Where a round 8.5 mm PVC cable enters the side of a motor that gets hosed down, this piece must hold it against pull and twist and keep water out. Heights count from the motor's side: a foam sheet 2 mm thick lies on it and has to be squeezed to 1.35 mm round the opening, and over that sits a rigid hood with a pocket 15.4 × 13.6 mm from 1.35 to 3.35 mm, its long way set 0.9 mm off the cable's axis, then a round passage that narrows from 11.6 to 10.6 mm at the hood's top, 11.3 mm up. Production is 30,000 a year.

A loose grommet would let the cable slip and leak, so the bush is injection-moulded in TPU straight onto the jacket and fuses with it.

Its foot is oblong, 15 × 13.2 × 2 mm. It cannot turn in the hood's pocket, and a pull on the cable draws it against the pocket's roof. The 2 mm thickness fills the pocket's height, so when the hood is screwed down the foot's underside presses the foam to the 1.35 mm asked for, all round the opening.

Above the foot the bush tapers from 11.8 to 10.8 mm. That is about 0.2 mm more than the passage, so the soft wall is squeezed between hood and jacket and closes the way in from outside. The taper also guides it in as the hood comes down. The rounded top stands 0.5 mm out of the hood, and at least 1.1 mm of wall is left round the jacket below the rounding.

CAD program (FreeCAD, mm):

```python
"""Cable bush. Moulded onto the jacket, with which it fuses. Its foot takes pull and twist in the hood's pocket, and presses the foam all round the opening.

z = 0 is the foot's underside, 1.35 mm above the motor's side; +z runs out along the cable.
"""

import FreeCAD as App
import Part
from FreeCAD import Vector

CABLE_D = 8.5
HOOD_H = 11.3
SEAL_GAP = 1.35
BUSH_TOP_D = 10.8
BUSH_ROOT_D = 11.8
BUSH_FOOT_X = (-8.4, 6.6)
BUSH_FOOT_W = 13.2
BUSH_FOOT_T = 2
BUSH_FOOT_R = 1.5
BUSH_PROUD = 0.5


def bush_foot(play):
    foot = Part.makeBox(
        BUSH_FOOT_X[1] - BUSH_FOOT_X[0] + 2 * play,
        BUSH_FOOT_W + 2 * play,
        BUSH_FOOT_T,
        Vector(BUSH_FOOT_X[0] - play, -BUSH_FOOT_W / 2 - play, 0),
    )
    corners = [e for e in foot.Edges if abs(e.CenterOfMass.z - BUSH_FOOT_T / 2) < 1e-4]
    return foot.makeFillet(BUSH_FOOT_R + play, corners)


BUSH_L = HOOD_H + BUSH_PROUD - SEAL_GAP

bush = bush_foot(0)
cone = Part.makeCone(BUSH_ROOT_D / 2, BUSH_TOP_D / 2, BUSH_L - BUSH_FOOT_T, Vector(0, 0, BUSH_FOOT_T))
bush = bush.fuse(cone).removeSplitter()
top_edges = [e for e in bush.Edges if abs(e.CenterOfMass.z - BUSH_L) < 1e-4]
bush = bush.makeFillet(0.4, top_edges)
bush = bush.cut(Part.makeCylinder(CABLE_D / 2, BUSH_L + 2, Vector(0, 0, -1)))

result = bush
Part.show(result)
```
